This is the upper side member of a mobile robot's bolted frame. It also carries a short post that supports the deck.

- It spans two upright corner posts whose facing sides are 680 mm apart.
- The corner posts are 30 × 30 mm slotted profile with 8 mm slots. Corner brackets with M6 slot nuts join the frame's members.
- The deck post stands on top, 100 mm from mid-span towards the rear. Its lower end is 30 mm square with an M8 thread, 20 mm deep, on its axis.
- The deck post's screw has to be tightened from below.
- Worst load: 750 N straight down through that post, when someone leans on the deck.
- Dusty indoor sites.
- 6 a year, from a shop that cannot weld aluminium.

The rail has to bridge 680 mm, take the brackets' slot nuts and hold a post without crushing. The frame's own 30 mm profile in 6063-T6 does the first two as sawn, with no machining at the ends.

A bolt right through the hollow section would squeeze it. Instead, an M8 button head lies inside the top slot and pulls only on the slot's lips. A plain 7 mm hole, drilled vertically through the rail 100 mm from the middle, lets the 5 mm hexagon key reach that head from below.

With 750 N acting 240 mm from one end, the bending moment is 750 × 0.44 × 0.24 / 0.68 = 116 N m. The section's second moment is about 25,000 mm⁴, so the stress is 116,000 × 15 / 25,000 = 70 MPa, well under the guaranteed yield of 170. The hole lies near the neutral axis and costs little strength.

The model, in build123d:

```python
"""Side top rail. The head of the deck post's screw lies in the top slot, and a key reaches it through the hole.

Origin on the rail's axis at mid-span; +x points to the robot's rear and +z up.
"""

from build123d import *

CORE = {3: 2.5, 4: 3.3, 5: 4.2, 6: 5, 8: 6.8}
PROFILE = 30  # 30 x 30 profile of the light series, with slot 8 and a core for M8
SLOT, SLOT_LIP, SLOT_ROOM, SLOT_SHOULDER, SLOT_DEPTH, SLOT_FLOOR = 8.2, 1.8, 16.5, 5.75, 9.2, 9.6
PROFILE_CORNER, VOID, VOID_CORNER, VOID_AT = 2, 4.2, 0.8, 11.6
KEY_HOLE = 7
FRAME = 740
RAIL = FRAME - 2 * PROFILE
SIDE_POST_Y = 100
CORNERS = [(-1, -1), (1, -1), (1, 1), (-1, 1)]  # signs of the section's four corners


def profile_corners():
    """Corners of the slotted profile; a third number is a corner's radius."""
    half = PROFILE / 2
    flank = [(SLOT_FLOOR / 2, half - SLOT_DEPTH), (SLOT_ROOM / 2, half - SLOT_SHOULDER), (SLOT_ROOM / 2, half - SLOT_LIP), (SLOT / 2, half - SLOT_LIP), (SLOT / 2, half)]
    side, corners = [(half, half, PROFILE_CORNER), *flank[::-1], *[(-u, v) for u, v in flank]], []
    for _ in range(4):
        corners += side
        side = [(-p[1], p[0], *p[2:]) for p in side]
    return corners


PROFILE_VOIDS = [(sx * VOID_AT, sy * VOID_AT) for sx, sy in CORNERS]


def profile_section(plane):
    with BuildSketch(plane) as sketch:
        Polygon([p[:2] for p in profile_corners()], align=None)
        fillet([v for v in sketch.vertices() if abs(v.X) + abs(v.Y) > PROFILE - 0.1], PROFILE_CORNER)
        Circle(CORE[8] / 2, mode=Mode.SUBTRACT)
        with Locations(PROFILE_VOIDS):
            RectangleRounded(VOID, VOID, VOID_CORNER, mode=Mode.SUBTRACT)
    return sketch.sketch


length = RAIL
holes = [SIDE_POST_Y]
d = KEY_HOLE

with BuildPart() as rail:
    extrude(profile_section(Plane.YZ), length / 2, both=True)
    for x in holes:
        with Locations((x, 0, 0)):
            Hole(d / 2)

result = rail.part
```
